One of two equal side plates of a post on a robot's deck. The post anchors the levelling link and the springs of a folding camera mast.

- Datum: the plate's lower front corner; x rearward, z up, in mm.
- Foot: a block 19 wide between the plates, with M4 cross bolts at (9, 7) and (42, 7).
- Levelling link: turns between the plates on a 5 mm pin at (49.4, 64.3). The pin is 24 long, and each end lies 0.5 inside the plate's outer face. The pin must not creep out.
- Springs: hooked on a 4 mm pin at (8, 71), 12 N a side. This pin has to slide in at assembly.
- Stop bar: between the plates, held by an M4 screw at (34, 77.2).
- If the mast's drive stalls on the stop, bar and link pin each see about 315 N per plate, in opposite directions.
- A cable bundle is tied to the outside at z 31.
- Outdoors. 60 a year.

Every interface lies in one plane, so a flat plate does the job, and a laser cuts it without tooling. I use 3 mm of 5052 aluminium, which needs no paint outdoors.

The stalled drive is the load that counts. The link pin reaches 2.5 mm into the plate, and 315 N on 5 × 2.5 mm is 25 MPa. The pair of opposite forces is only about 4.8 N m on the plate, so its middle can be opened up.

Two windows leave an 11 mm leg at front and rear. Between them stays a 6 mm bar at z 28 to 34, which the cable ties go round. The outline is 56 mm wide, 83 mm high at the stop bar, and slopes down toward the two pins.

The pins' seats are reamed after cutting, because a laser edge is too rough for them. The link pin's is 4.98 mm and grips; the spring pin's is 4.03 mm and lets it slide. The bolt holes are 4.5 mm clearance.

The model, in build123d:

```python
"""Post plate, drawn flat: x runs rearward, y up (the brief's z), and z through the sheet."""

import math
from build123d import *

CLEAR4 = 4.5
PIN_PRESS = 0.02
PIVOT = 4
DECK_Z = 168.5
DECK_T = 9
FACING_T = 1.5
DECK_TOP = DECK_Z + DECK_T + FACING_T
MAST_PIVOT = Vector(0, -75, 224)
MAST_ANGLE = 8
MAST_SWING = 90
MAST_TUBE = 15
LINK_PIN = 5
LEVEL_ARM = 32
SHEET = 3
SPRING_ANCHOR = Vector(0, -142, 250)
POST_FRONT = -150
POST_REAR = -94
FOOT_H = 14
TIE_BAR = 31
POST_BOLTS = (-141, -108)
BUFFER_D = 12
STOP_ARM = 15


def slant(angle):
    """The direction that rises from the robot's rear by this angle."""
    return Vector(0, math.cos(math.radians(angle)), math.sin(math.radians(angle)))


LEVEL_OFFSET = slant(MAST_ANGLE + MAST_SWING / 2 + 90) * LEVEL_ARM
LEVEL_PIVOT = MAST_PIVOT + LEVEL_OFFSET
STOP = LEVEL_PIVOT + slant(MAST_ANGLE + MAST_SWING) * STOP_ARM + slant(MAST_ANGLE + MAST_SWING + 90) * (MAST_TUBE + BUFFER_D) / 2


def outline(points, r=0):
    with BuildSketch() as sketch:
        with BuildLine():
            Polyline(*points, close=True)
        make_face()
        if r:
            fillet(sketch.vertices(), r)
    return sketch.sketch


def slab(sketch, plane, start, end, mode=Mode.ADD):
    """The sketch on the plane, extruded between two distances along its normal."""
    extrude(plane.offset(start) * sketch, amount=end - start, dir=plane.z_dir, mode=mode)


def on_post(point):
    return point.Y - POST_FRONT, point.Z - DECK_TOP


POST_SEATS = [(on_post(LEVEL_PIVOT), LINK_PIN - PIN_PRESS), (on_post(SPRING_ANCHOR), PIVOT + 0.03)]

wide, stop = POST_REAR - POST_FRONT, on_post(STOP)
with BuildPart() as plate:
    slab(outline([(0, 0), (wide, 0), (wide, stop[1] - 9), (stop[0] + 4, stop[1] + 6), (stop[0] - 6, stop[1] + 6), (0, stop[1] - 1)], 3), Plane.XY, 0, SHEET)
    for low, front, rear in ((18, TIE_BAR - 3, TIE_BAR - 3), (TIE_BAR + 3, 60, 54)):  # windows, with a bar for cable ties between them
        slab(outline([(11, low), (wide - 11, low), (wide - 11, rear), (11, front)], 3), Plane.XY, 0, SHEET, Mode.SUBTRACT)
    with Locations(stop, *[(y - POST_FRONT, FOOT_H / 2) for y in POST_BOLTS]):
        Hole(CLEAR4 / 2)
    for centre, d in POST_SEATS:
        with Locations(centre):
            Hole(d / 2)

result = plate.part
```
